Each arm of a quadcopter is a 16 mm tube with a lift motor above its end. This part joins the motor to two clamps on the tube. Sizes are from the motor's axis, along and across the arm.

- Motor: 42 mm across, with M3 threads at 9.5 mm either way along and 12.5 mm either way across. M3 × 6 screws enter from below; the threads are 6.3 mm deep.
- The motor's shaft end, with a 7 mm retaining clip, stands 2.2 mm below its base and turns.
- Clamps: flat tops 28 mm wide, 28 mm inboard and 22 mm outboard. Each takes two M3 screws, 11 mm either way across.
- The tube ends 27 mm outboard; stay within that.
- Full thrust is 16 N upward, torque 0.35 N m.
- Outdoor use, 2,000 a year.

Everything it joins is flat and parallel, so a flat plate does the job: 1.52 mm 6061-T6, laser cut and anodised. The motor screws pass through it and keep 4.5 mm in the thread.

The thrust bends the plate between the clamps. At the motor's axis the moment is 16 × 28 × 22/50 = 197 N mm. There the plate is 35 mm wide, but the holes leave 18.2 mm, which gives 28 MPa. It is 30 mm wide at the clamps and bulges to 35 mm at the motor, where 30 would leave only 0.8 mm outside the screw holes.

The 10 mm centre hole clears the 7 mm clip on the turning shaft. Screw holes are 3.4 mm.

The outboard end stops at 26 mm, short of the tube's end. Inboard the plate runs on to 79 mm as a 27 mm wide tail with four lengthwise slots. One cross slot lies between the motor's screws and the inner clamp.

The part in CadQuery (millimetres):

```python
"""Motor plate."""

import cadquery as cq

PLATE = 1.52
M3_HOLE = 3.4
CLAMP_US = (-28, 22)
CLAMP_PITCH = 22
MOUNT_TIP, MOUNT_TAIL, MOUNT_W, MOUNT_BULGE = 26, -79, 30, 35
MOTOR_HOLES = [(9.5, 0), (-9.5, 0), (0, 12.5), (0, -12.5)]  # the usual 19 x 25 pattern, M3
SIDES = (1, -1)

CLAMP_SPOTS = [(u, side * CLAMP_PITCH / 2) for u in CLAMP_US for side in SIDES]

side, bulge = MOUNT_W / 2, MOUNT_BULGE / 2
half = [(MOUNT_TIP, side), (13, side), (9, bulge), (-9, bulge), (-13, side), (-33, side), (-37, side - 1.5), (MOUNT_TAIL, side - 1.5)]
plate = (
    cq.Workplane("XY")
    .polyline(half + [(u, -n) for u, n in reversed(half)])
    .close()
    .extrude(PLATE)
    .edges("|Z")
    .fillet(2.5)
    .faces(">Z")
    .workplane(origin=(0, 0, 0))
    .hole(10)
    .pushPoints(MOTOR_HOLES + CLAMP_SPOTS)
    .hole(M3_HOLE)
    .pushPoints([(-19, 0)])
    .slot2D(12 + 6, 6, 90)
    .cutThruAll()
    .pushPoints([(u - 6, n) for u in (-40, -61) for n in (-7.5, 7.5)])
    .slot2D(12 + 4, 4)
    .cutThruAll()
)

result = plate
```
